The steerer carries a bicycle fork in its head tube. Measure z up its axis from the foot of the head tube.

Below, it is held in the fork crown, a 6061 forging with a 29.92 mm bore, between z = −1.5 and the crown's arch at −25. An M6 brake bolt crosses the crown fore and aft at z = −14. A bearing race of 29.92 mm bore sits on the crown's top. The 30.2 mm bearing bores lie at z = 0 to 6.5 and 138.5 to 145; a ring of 28.6 mm bore centres the upper one.

A standard 28.6 mm stem clamps from 176 to 214, and the top cap's spigot reaches down to 222.5. A star nut for a 25 mm bore sits between 199 and 214.

Worst load: 223 N·m of fore-and-aft bending at the lower bearing. Yearly need: 20,000.

Bending at the lower bearing decides the wall. Just above it, with 28.6 mm outside and a 20.5 mm bore, the modulus is 1,690 mm³, so 223 N·m gives 132 MPa in 6061-T6.

It is turned from tube. The foot is 30 mm across, a 0.08 mm press fit in both crown and race, and a short cone from z = 7 to 10 brings it down to 28.6 mm. The race therefore slides freely until the last 9 mm or so, where it is pressed on. The foot ends at z = −24, 1 mm above the arch. A square lower edge would be 0.04 mm a side too big to enter the crown's bore, and would shave the bore as it is pressed in. That edge therefore has a lead-in chamfer, 1 mm long and 0.3 mm deep, so it enters with 0.26 mm a side to spare. The top ends at 221, 1.5 mm below the cap's spigot, so the cap can still pull the bearings together.

The top 30 mm is reamed to 25 mm for the star nut. A 6.6 mm cross hole lets the brake bolt through, which also pins the steerer in the crown. That hole lies in the most stressed fibres and needs a fatigue test.

The model, in CadQuery:

```python
"""Steerer."""

import cadquery as cq

HEAD_LENGTH = 145
STEERER_D, CROWN_SEAT, STEERER_BORE = 28.6, 30, 20.5  # 1 1/8 in threadless
CROWN = [(-1.5, 43, 43, 21), (-17, 44.5, 64, 19), (-37, 46.5, 90, 14)]  # z, depth, width, corner radius
CROWN_FOOT = CROWN[-1][0]
CROWN_ARCH = (25, 12)
BRAKE_HOLE_Z = -14
COVER_FOOT = HEAD_LENGTH + 1
COVER_HIGH = 20
SPACER_HIGH = 5
TOP_SPACER_HIGH = 10
STEM_HIGH = 38
STEM_Z = COVER_FOOT + COVER_HIGH + 2 * SPACER_HIGH + STEM_HIGH / 2
CAP_Z = STEM_Z + STEM_HIGH / 2 + TOP_SPACER_HIGH


def turned(profile):
    """A round piece about z from its half section: radius, z."""
    return cq.Workplane("XZ").polyline(profile).close().revolve(360, (0, 0), (0, 1))


STEERER_FOOT, STEERER_TOP = CROWN_FOOT + CROWN_ARCH[1] + 1, CAP_Z - 3
STEERER = [(STEERER_D / 2 - 0.5, STEERER_TOP), (STEERER_D / 2, STEERER_TOP - 0.5), (STEERER_D / 2, 10), (CROWN_SEAT / 2, 7),
           (CROWN_SEAT / 2, STEERER_FOOT + 1), (CROWN_SEAT / 2 - 0.3, STEERER_FOOT)]  # ends in a lead-in for the crown's bore
NUT_SEAT_D, NUT_SEAT_DEPTH = 25, 30  # reamed for the star nut
CROSS_HOLE = 6.6  # the brake's bolt pins the steerer in the crown


def bored(outside, bore):
    """The half section of a piece with a plain bore, from its outside."""
    return [(bore / 2, outside[0][1]), *outside, (bore / 2, outside[-1][1])]


nut_seat = turned([
    (0, STEERER_TOP),
    (NUT_SEAT_D / 2, STEERER_TOP),
    (NUT_SEAT_D / 2, STEERER_TOP - NUT_SEAT_DEPTH),
    (0, STEERER_TOP - NUT_SEAT_DEPTH - 0.6 * NUT_SEAT_D / 2),
])
cross_hole = (
    cq.Workplane("YZ", origin=(0, 0, BRAKE_HOLE_Z))
    .circle(CROSS_HOLE / 2)
    .extrude(25, both=True)
)

result = turned(bored(STEERER, STEERER_BORE)).cut(cross_hole).cut(nut_seat)
```
